- Closes the front of a shank's guide sleeve and keeps three key pins from walking out.
- Datum: the sleeve's shoulder face. From it a spigot of 18.22 mm diameter stands 7.3 mm forward; behind it the sleeve is 19.95 mm.
- The pins are 2 mm in diameter, on a 15.1 mm circle, with their ends flush with the spigot's end.
- A 14.4 mm shaft slides through the middle by 20 mm. At the end of its travel, a 16 mm shoulder on it stops 16.5 mm in front of the datum.
- A 20 mm clamp must pass over the outside.
- No working load beyond the pins' tendency to creep forward. Lint and grease. 500 a year.

A clamp has to slide over it, so the outside repeats the sleeve's 19.95 mm. That leaves a wall of 0.8 mm round the 18.3 mm bore, too thin for a thread or a cross screw. The collar is therefore bonded with retaining compound, on about 420 mm² of spigot.

It is turned from 6061-T6 bar, with seat and outside cut in one chucking, and anodised blue. The bore is 7.5 mm deep for a 7.3 mm spigot, so the rim seats on the sleeve's shoulder and not on the spigot's end.

A 1 mm lip remains in front. Its 15 mm hole clears the shaft by 0.3 mm a side and still covers the outer half of each pin, which is enough to shut it in. At 8.5 mm long, the collar stays 8 mm clear of the shaft's shoulder at full travel.

The part in CadQuery (millimetres):

```python
"""Collar. Bonded on the sleeve's spigot with retaining compound; its lip shuts the keys in."""

import cadquery as cq

LEAD_IN = 0.3
SHANK_D = 20 - 0.05
COLLAR_L = 8.5
COLLAR_HOLE = 15
COLLAR_BORE = 18.3
COLLAR_LIP = 1

collar = (
    cq.Workplane("XY")
    .circle(SHANK_D / 2)
    .extrude(COLLAR_L)
    .faces(">Z")
    .edges()
    .chamfer(LEAD_IN)
    .faces(">Z")
    .workplane()
    .hole(COLLAR_HOLE)
    .faces("<Z")
    .workplane()
    .hole(COLLAR_BORE, COLLAR_L - COLLAR_LIP)
    .faces("<Z")
    .edges(cq.selectors.RadiusNthSelector(0))
    .chamfer(LEAD_IN)
)

result = collar
```
